Output arm of a high-torque model servo, to which builders hook their push rods. Datum: output axis, z = 0 at the top of the case; mm.

- Shaft: 25-tooth spline, 5.9 over the teeth and 5.4 at the roots, z 0.1 to 3.6, with 0.6° of draft. The arm should go on under a thumb and sit without play.
- Screw: 2.6x8, head 5.2x1.8. It may enter the shaft by 7.
- Rods with 1.6 ends, about 15 from the axis, on both sides. Builders also drill their own points, up to 16 out and in any direction.
- Stall: 0.78 N m, or 50 N at the rod.
- The arm must not rub on the case.
- Sun, mud, -10 to 50 °C.
- 30,000 a year.

Since rods may leave in any direction, the arm is a full disc. At 37 mm across it keeps 1.7 mm of rim outside a 1.6 mm hole drilled at 16 mm. Three holes come ready, at 14.2 to 15.5 mm. Circles and rays up to 0.04 mm deep guide the drill for others.

The disc is 2.5 mm thick, so a rod at 50 N presses with 50 / (1.6 x 2.5) = 12.5 MPa. Acetal takes that, drills cleanly and lets the rod end turn.

The socket is moulded 0.02 mm tight on the spline and shares its draft, so it wedges home as the screw pulls. The torque is 276 N at the spline, about 18 MPa on the tooth flanks.

The hub is 9.4 mm across, which leaves 1.75 mm of wall round the teeth, and it ends 0.3 mm above the case. A 1 mm floor lies under the screw head, in a 6.3 mm well.

The part in FreeCAD (millimetres):

```python
"""Disc horn. Round horn with a splined hub, index ticks, guide lines and three rod holes.
Here z = 0 is the lower end of the hub, 0.3 above the top of the case."""

import math
import FreeCAD as App
import Part
from FreeCAD import Vector


def polar(radius, angle):
    return radius * math.cos(math.radians(angle)), radius * math.sin(math.radians(angle))


DRAFT = 0.6
SEAM = 0.2
INSIDE_R = 0.4
SPLINE_TEETH = 25
SPLINE_D = 5.9
SPLINE_ROOT = 5.4
SPLINE_GRIP = 0.02
DISC_D = 37
DISC_T, DISC_Z, HORN_HUB_D, SOCKET_DEEP, HORN_FLOOR = 2.5, 2.2, 9.4, 3.3, 1
CROWN_D, CROWN_H, SCREW_WELL_D = 8, 0.6, 6.3
RING_W, RING_DEEP, BRIDGE_W = 0.9, 0.3, 0.9
TICKS, TICK_ANGLE, TICK_FROM, TICK_TO, TICK_W, TICK_DEEP = 8, 13, 5.4, 7, 0.6, 0.2
GUIDE_RADII, GUIDE_W, GUIDE_DEEP = (10.5, 13.25, 16), 0.6, 0.04  # faint lines to drill by
ROD_HOLE_D, ROD_HOLES = 1.6, [(15.5, 97), (14.6, 88), (14.2, 266)]  # radius, angle
HORN_SCREW_CLEAR = 2.8


def drafted(plan, height, angle=DRAFT):
    """A plan extruded upward, its sides leaning in by the draft.
    The plan is a list of corners, counterclockwise."""
    inset = height * math.tan(math.radians(angle))
    top = []
    for i, corner in enumerate(plan):
        before = (corner - plan[i - 1]).normalize()
        after = (plan[(i + 1) % len(plan)] - corner).normalize()
        n1, n2 = Vector(-before.y, before.x, 0), Vector(-after.y, after.x, 0)
        top.append(corner + (n1 + n2) * (inset / (1 + n1.dot(n2))) + Vector(0, 0, height))
    wires = [Part.makePolygon(points + points[:1]) for points in (plan, top)]
    return Part.makeLoft(wires, True, True)


def section(points):
    """Half the section of a round feature on the z axis; a corner is (radius, height) or (radius, height, fillet)."""
    corners = [Vector(point[0], 0, point[1]) for point in points]
    bends = []  # start, middle and end of each corner
    for i, point in enumerate(points):
        corner = corners[i]
        if len(point) == 3:
            radius = point[2]
            back = (corners[i - 1] - corner).normalize()
            ahead = (corners[(i + 1) % len(corners)] - corner).normalize()
            half = back.getAngle(ahead) / 2
            bends.append((corner + back * (radius / math.tan(half)),
                          corner + (back + ahead).normalize() * (radius / math.sin(half) - radius),
                          corner + ahead * (radius / math.tan(half))))
        else:
            bends.append((corner, corner, corner))
    edges = []
    for i, (start, middle, end) in enumerate(bends):
        edges.append(Part.LineSegment(bends[i - 1][2], start).toShape())
        if len(points[i]) == 3:
            edges.append(Part.Arc(start, middle, end).toShape())
    return Part.Face(Part.Wire(edges))


def revolved(points):
    return section(points).revolve(Vector(0, 0, 0), Vector(0, 0, 1), 360)


def at_ticks(shape):
    """Copies of a shape on the x axis, one at each index tick."""
    return [shape.rotated(Vector(0, 0, 0), Vector(0, 0, 1), TICK_ANGLE + k * 360 / TICKS) for k in range(TICKS)]


def spline(grip=0):
    """The serrations of the Futaba 25-tooth spline."""
    step = 360 / SPLINE_TEETH
    corners = [(SPLINE_ROOT, -0.42), (SPLINE_D, -0.12), (SPLINE_D, 0.12), (SPLINE_ROOT, 0.42)]
    return [Vector(*polar((d - grip) / 2, (k + part) * step), 0) for k in range(SPLINE_TEETH) for d, part in corners]


face, seat = DISC_Z + DISC_T, SOCKET_DEEP + HORN_FLOOR
horn = revolved([(0, 0), (HORN_HUB_D / 2, 0), (HORN_HUB_D / 2 + 0.1, DISC_Z, 2 * INSIDE_R), (DISC_D / 2, DISC_Z), (DISC_D / 2 - 0.05, face, SEAM),
                 (CROWN_D / 2, face), (CROWN_D / 2 - 0.05, face + CROWN_H), (SCREW_WELL_D / 2, face + CROWN_H), (SCREW_WELL_D / 2 - 0.05, seat), (0, seat)])
horn = horn.cut(drafted(spline(SPLINE_GRIP), SOCKET_DEEP))
horn = horn.cut(Part.makeCone(SPLINE_D / 2 + 0.15, SPLINE_ROOT / 2 - 0.1, 0.5))
horn = horn.cut(Part.makeCylinder(HORN_SCREW_CLEAR / 2, face + CROWN_H))

# A ring round the crown, broken at each index tick
ring_base = Vector(0, 0, face - RING_DEEP)
ring = Part.makeCylinder(CROWN_D / 2 + RING_W, RING_DEEP, ring_base)
ring = ring.cut(Part.makeCylinder(CROWN_D / 2, RING_DEEP, ring_base))
bridge = Part.makeBox(3 * RING_W, BRIDGE_W, RING_DEEP,
                      Vector(CROWN_D / 2 - 1.5 * RING_W, -BRIDGE_W / 2, face - RING_DEEP))
for tool in at_ticks(bridge):
    ring = ring.cut(tool)
horn = horn.cut(ring)

r, z = TICK_W / 2, face - TICK_DEEP
a, b = Vector(TICK_FROM + r, -r, z), Vector(TICK_TO - r, -r, z)
c, d = Vector(TICK_TO - r, r, z), Vector(TICK_FROM + r, r, z)
slot = Part.Wire([
    Part.LineSegment(a, b).toShape(),
    Part.Arc(b, Vector(TICK_TO, 0, z), c).toShape(),
    Part.LineSegment(c, d).toShape(),
    Part.Arc(d, Vector(TICK_FROM, 0, z), a).toShape(),
])
tick = Part.Face(slot).extrude(Vector(0, 0, TICK_DEEP))
for tool in at_ticks(tick):
    horn = horn.cut(tool)

# Guide lines: three circles, and a ray from each tick
groove = [(-GUIDE_W, face + GUIDE_DEEP), (0, face - GUIDE_DEEP), (GUIDE_W, face + GUIDE_DEEP)]
for radius in GUIDE_RADII:
    horn = horn.cut(revolved([(radius + r, z) for r, z in groove]))
profile = [Vector(TICK_TO + TICK_W / 2, r, z + GUIDE_DEEP / 4) for r, z in groove]
ray = Part.Face(Part.makePolygon(profile + profile[:1])).extrude(Vector(GUIDE_RADII[-1] + GUIDE_W - TICK_TO, 0, 0))
for tool in at_ticks(ray):
    horn = horn.cut(tool)
for radius, angle in ROD_HOLES:
    horn = horn.cut(Part.makeCylinder(ROD_HOLE_D / 2, face + CROWN_H, Vector(*polar(radius, angle), 0)))

result = horn.removeSplitter()
Part.show(result)
```
